- One of two arms that swing over a large ball and press it down. Datum: x along the arm from its pivot, y outward from the machine's centre plane.
- Root: welded to the flat of an aluminium hub. The flat runs from x -17 to 16 and y 175 to 195.
- Tip: an M5 screw at (835, 191) holds a finger with a rubber pad.
- Closed, the ball's section at the arm's level is a circle of 302 mm radius round (535, 0). The arm must pass outside it and keep the ball from rolling out sideways.
- Room: y 350, the machine's side when the arm is folded.
- Each arm gets up to 20 N m about the pivot, square to its plane.
- 4 a year, left and right.

Root and tip both lie about 190 mm out, but the ball between them reaches 302. So the arm must bow. Its inner edge is an arc of 313 mm radius about the ball's centre, 11 mm clear of it. The bow is 27 mm wide, which brings the outside to 340 mm, within the machine's side.

A flat profile like this is a laser job in 6061 plate, which also welds to the hub. Being flat, the same piece turned over serves the other side.

The load bends the plate through its thickness, worst at the weld, where it is only as wide as the hub's 20 mm. In 10 mm plate 20 N m gives 20,000/333 = 60 MPa. In 6 mm it would be 167 MPa, more than 6061 softened by welding can take.

The tip is a 20 mm wide round end with a 5.5 mm hole.

CAD program (CadQuery, mm):

```python
"""Jaw plate. One arm: x runs along it from the pivot, y out from the centre plane. The bow keeps the ball from rolling out sideways."""

import math
import cadquery as cq

TUBE_W = 25
PLATE = 6
SAWN_PLAY = 0.5
CLEAR = {3: 3.4, 4: 4.5, 5: 5.5, 6: 6.6}
MAST_D, GAP = 225, 14  # from the centre plane out to the inner face of the machine's mast, and the room between the mast's telescoping stages; the hub's place follows from them
STAGE_D = MAST_D - GAP - TUBE_W
OUTER_PLATE_D = STAGE_D - GAP - PLATE
ARM_T = 10
ARM_TOP = 6
ARM_ROOT = 25
ARM_END = 20
HOOP_AT, HOOP_R, HOOP_W, FINGER_AT = 535, 313, 27, (835, 191)  # along the arm from the pivot, and out from the centre plane
BUSH_FLANGE_T = 2.5
JAW_HUB_T = 20
JAW_HUB_D = OUTER_PLATE_D + PLATE + SAWN_PLAY + BUSH_FLANGE_T


def polar(x, y, radius, angle):
    return x + radius * math.cos(math.radians(angle)), y + radius * math.sin(math.radians(angle))


def belt_outline(circles):
    """The outline that a string takes round (x, y, radius) circles, listed anticlockwise. A negative radius makes a hollow."""
    normals = []
    for (ax, ay, ar), (bx, by, br) in zip(circles, circles[1:] + circles[:1]):
        normals.append(math.degrees(math.atan2(by - ay, bx - ax) - math.acos((ar - br) / math.hypot(bx - ax, by - ay))))
    outline = cq.Workplane("XY").moveTo(*polar(*circles[0], normals[-1]))
    for k, (x, y, r) in enumerate(circles):
        sweep = (normals[k] - normals[k - 1]) % math.copysign(360, r)
        outline = outline.threePointArc(polar(x, y, r, normals[k - 1] + sweep / 2), polar(x, y, r, normals[k]))
        outline = outline.lineTo(*polar(*circles[(k + 1) % len(circles)], normals[k]))
    return outline.close()


middle = JAW_HUB_D + JAW_HUB_T / 2
root = cq.Workplane("XY").box(ARM_TOP + ARM_ROOT, JAW_HUB_T, ARM_T, centered=False).translate((-ARM_TOP, JAW_HUB_D, 0))
arm = (
    belt_outline([(ARM_ROOT, middle, JAW_HUB_T / 2), (HOOP_AT, 0, -HOOP_R), (*FINGER_AT, ARM_END / 2), (HOOP_AT, 0, HOOP_R + HOOP_W)])
    .extrude(ARM_T)
    .union(root)
    .faces(">Z")
    .workplane(origin=(*FINGER_AT, ARM_T))
    .hole(CLEAR[5])
)

result = arm
```
